- One pin with two jobs on a robot's shoulder: it locks a hub to the arm plate against turning, and it is the target of the home sensor.
- Datum: hub axis, and the inner face of the hub's flange.
- The flange is 4.5 mm thick, and the 6 mm aluminium plate (yield 240 MPa) lies on its outside. Both have a hole for the pin, 18.5 mm from the axis: 4.97 mm in the flange, 5 mm in the plate.
- Inward of the flange, the hub's barrel has a radius of 12.5 mm.
- The inductive sensor looks toward the axis from a radius of 25.5 mm. Its 8 mm face is centred 12.5 mm inward, and its range is 3 mm.
- A fixed plate stands 21 mm inward.
- Peak torque 93 N m.
- Annual quantity 300.

If the hub's screws slipped, the pin alone would carry 93 / 0.0185 = 5.0 kN. On a 5 mm shank that is 256 MPa in shear, so I take tempered 42CrMo4. The shank is ground for a press fit in the flange. It is 9.9 mm long and ends 0.6 mm inside the plate's outer face. About 5 mm of it bears on the aluminium, at 200 MPa, still below yield.

The head is the flag, and steel suits an inductive sensor. At 11 mm across it clears the barrel by 0.5 mm and passes the sensor at 1.5 mm, half its range. Its 18 mm length covers the whole sensor face and stops 3 mm short of the fixed plate.

Head and shank are turned from one bar in one clamping, with a chamfer to start the press fit.

The part in build123d (millimetres):

```python
"""Flag pin."""

from functools import cache
from build123d import *

LEAD_IN = 0.4
END_PLAY = 0.6  # the shank ends this far inside the plate's outer face
PLATE = 6
HUB_FLANGE = 4.5
HUB_DOWEL = 5
FLAG_D = 11
FLAG_LENGTH = 18


def turned(*corners):
    """Half section of a round piece through corners (diameter, z) or (diameter, z, chamfer)."""
    points, outline = [Vector(c[0] / 2, c[1]) for c in corners], []
    for k, corner in enumerate(corners):
        neighbours = (points[k - 1], points[(k + 1) % len(points)])
        outline += [points[k] + (n - points[k]).normalized() * corner[2] for n in neighbours] if len(corner) > 2 else [points[k]]
    with BuildSketch(Plane.XZ) as sketch:
        with BuildLine():
            Polyline(*outline, close=True)
        make_face()
    return sketch.sketch


@cache
def make_flag_pin():
    """Its shank dowels the arm hub to the plate; its head is the home sensor's target.
    z runs outward along the pin's own axis, 18.5 mm from the hub's, and is 0 at the flange's inner face."""
    shank = HUB_FLANGE + PLATE - END_PLAY
    with BuildPart() as pin:
        revolve(turned((0, -FLAG_LENGTH), (FLAG_D, -FLAG_LENGTH, LEAD_IN), (FLAG_D, 0), (HUB_DOWEL, 0), (HUB_DOWEL, shank, LEAD_IN), (0, shank)))
    return pin.part


result = make_flag_pin()
```
